This small slide piece lifts a thin steel cover strip over a moving carriage.

- Datum: the middle of the carriage's bridge, on its top face; y along the travel, z up.
- The bridge is flat for 15 mm along y, and lies between two walls 18 mm apart, with a 0.4 mm radius at the foot of each.
- It has a hole at the datum, 3.0 mm across and 4 mm deep.
- The strip is 16 mm wide and 0.1 mm thick. Its underside must pass 1.43 mm above the bridge at the crest, curved along y to a radius of 26.95 mm.
- The strip stands still and the saddle rubs along it for up to 352 mm a stroke, dry, with a few newtons of pressure and some fine soot.
- It must stay in place without loose hardware.
- Quantity: 50,000 a year.

Dry rubbing on steel at light pressure suits acetal, and 50,000 a year suits injection moulding.

The pad is 17.6 mm wide, which leaves 0.2 mm to each wall and supports the strip's full 16 mm. It is 12 mm long, so it stays on the 15 mm flat. Its top is a cylinder of 26.95 mm radius with the crest at 1.43 mm, so the strip rests on a surface and not on an edge. At the ends the pad is still about 0.75 mm thick.

The radius at the foot of the walls stands 0.05 mm high at 0.2 mm from the wall, so a pad with square lower edges would ride on it and not seat on the bridge. A 0.4 mm chamfer therefore runs all round the pad's lower edge. The flat underside starts 0.6 mm from each wall, clear of the 0.4 mm radius, and the ends keep about 0.35 mm of upright side above the chamfer.

A peg in the middle holds it. At 3.1 mm in a 3.0 mm hole it is a press fit, and a 0.4 mm chamfer starts it. The peg is 3 mm long in a 4 mm hole, so a gate stub on its end stays clear of the bottom. The sides have 1° of draft and the corners a 1 mm radius.

The part in CadQuery (millimetres):

```python
"""Saddle. Lifts the strip over the carriage's bridge, on which z = 0 lies"""

from math import cos, radians, sin
import cadquery as cq

STRIP_T = 0.1
STRIP_Y = 24
HUMP_R, HUMP_ANGLE, HUMP_FLANK = 27, 21.5, 0.2  # the strip's hump over the saddle: bend radius at mid-thickness, steepest slope, straight between bends
HUMP_H = 2 * HUMP_R * (1 - cos(radians(HUMP_ANGLE))) + HUMP_FLANK * sin(radians(HUMP_ANGLE))
BRIDGE_Y = 26.4
EAR_GAP = 18
SADDLE_L = 12
SADDLE_PEG = 3

crown = HUMP_R - STRIP_T / 2
hump = (
    cq.Workplane("YZ", origin=(0, 0, STRIP_Y + HUMP_H - BRIDGE_Y - crown))
    .circle(crown)
    .extrude(EAR_GAP / 2, both=True)
)
peg = cq.Workplane("XY").circle(SADDLE_PEG / 2 + 0.05).extrude(-SADDLE_PEG)
saddle = (
    cq.Workplane("XY")
    .placeSketch(cq.Sketch().rect(EAR_GAP - 0.4, SADDLE_L).vertices().fillet(1))
    .extrude(3, taper=1)
    .intersect(hump)
    .faces("<Z")
    .edges()
    .chamfer(0.4)  # clears the radius at the foot of the walls
    .union(peg)
    .faces("<Z")
    .edges()
    .chamfer(0.4)
)

result = saddle
```
